A small servo motor drives a robot's wrist by a toothed belt, and this part holds it on a wall inside the fork while letting the belt be tensioned. The motor has a 60 mm square flange, a 50 mm pilot 3 mm high and four 5.5 mm holes on a 70 mm circle; it stands in a window of the wall, 78 mm long by 68 high. The wall's four M4 threads lie 50 mm apart along the belt and 82 mm across it, in a machined pocket of 88 by 100 mm. The belt needs 2 mm of adjustment each way and pulls with up to 150 N, and the motor's pulley starts 10 mm from the wall. We make 300 robots a year, with one of these in each.

The motor must slide with its pulley along the belt and then stay put. A flat plate between motor and wall does that, and a laser cuts its outline, bore and slots in one go with no tooling.

It measures 76 by 96 mm, so it bridges the window's height and rests on 14 mm of wall above and below. In the 88 mm pocket it has 6 mm of room at each end. The four slots allow 2.5 mm each way for M4 screws.

The plate is 6.35 mm mild steel. That gives the motor's M5 screws at least a full diameter of thread, which holds in steel without inserts, and leaves 3.6 mm to the pulley. The threads are drilled and tapped after cutting. The 50.4 mm bore locates the motor loosely, which is enough because the belt doesn't need an exact centre. Zinc plating keeps rust out of the belt's room.

The part in FreeCAD (millimetres):

```python
"""Motor plate."""

import math
import FreeCAD as App
import Part
from FreeCAD import Vector

CLEARANCE = {3: 3.4, 4: 4.5, 5: 5.5, 6: 6.6, 8: 9, 10: 11, 16: 18}
# AC servo motor, frame 60, 220 V 200 W, 0.64 N m, 6000 rpm at most, 24 V brake, 23-bit encoder
SERVO_200 = {"pilot": 50, "pcd": 70, "bolt": 5}
MOTOR_PLATE, MOTOR_PLATE_T, MOTOR_PLATE_HOLES, BELT_TAKE_UP = (76, 96), 6.35, (50, 82), 2.5


def ring(seat, pcd, count, start=None):
    """Places on a bolt circle; unless start is given they straddle the seat's x axis."""
    turns = [math.radians((180 / count if start is None else start) + 360 * k / count) for k in range(count)]
    return [seat + Vector(pcd / 2 * math.cos(t), pcd / 2 * math.sin(t), 0) for t in turns]


def corners(seat, across, along):
    return [seat + Vector(i * across / 2, j * along / 2, 0) for i, j in ((1, 1), (-1, 1), (-1, -1), (1, -1))]


def drilled(shape, places, d, depth):
    """Through holes."""
    return shape.cut([Part.makeCylinder(d / 2, depth, place - Vector(0, 0, depth)) for place in places])


def slot(place, between, width, height):
    x, r = between / 2, width / 2
    wire = Part.Wire([
        Part.LineSegment(Vector(-x, -r, 0), Vector(x, -r, 0)).toShape(),
        Part.Arc(Vector(x, -r, 0), Vector(x + r, 0, 0), Vector(x, r, 0)).toShape(),
        Part.LineSegment(Vector(x, r, 0), Vector(-x, r, 0)).toShape(),
        Part.Arc(Vector(-x, r, 0), Vector(-x - r, 0, 0), Vector(-x, -r, 0)).toShape(),
    ])
    return Part.Face(wire).extrude(Vector(0, 0, height)).translated(place)


GROUND = Vector(0, 0, 0)

MOTOR_PLATE_THREADS = ring(Vector(0, 0, MOTOR_PLATE_T), SERVO_200["pcd"], 4, 45)

width, length = MOTOR_PLATE
plate = Part.makeBox(width, length, MOTOR_PLATE_T, Vector(-width / 2, -length / 2, 0))
upright = [e for e in plate.Edges if e.BoundBox.ZLength > MOTOR_PLATE_T / 2]
plate = plate.makeFillet(8, upright)
plate = plate.cut(Part.makeCylinder((SERVO_200["pilot"] + 0.4) / 2, MOTOR_PLATE_T))
plate = plate.cut([
    slot(place, 2 * BELT_TAKE_UP, CLEARANCE[4] + 0.3, MOTOR_PLATE_T)
    for place in corners(GROUND, *MOTOR_PLATE_HOLES)
])
plate = drilled(plate, MOTOR_PLATE_THREADS, SERVO_200["bolt"], MOTOR_PLATE_T)

result = plate
Part.show(result)
```
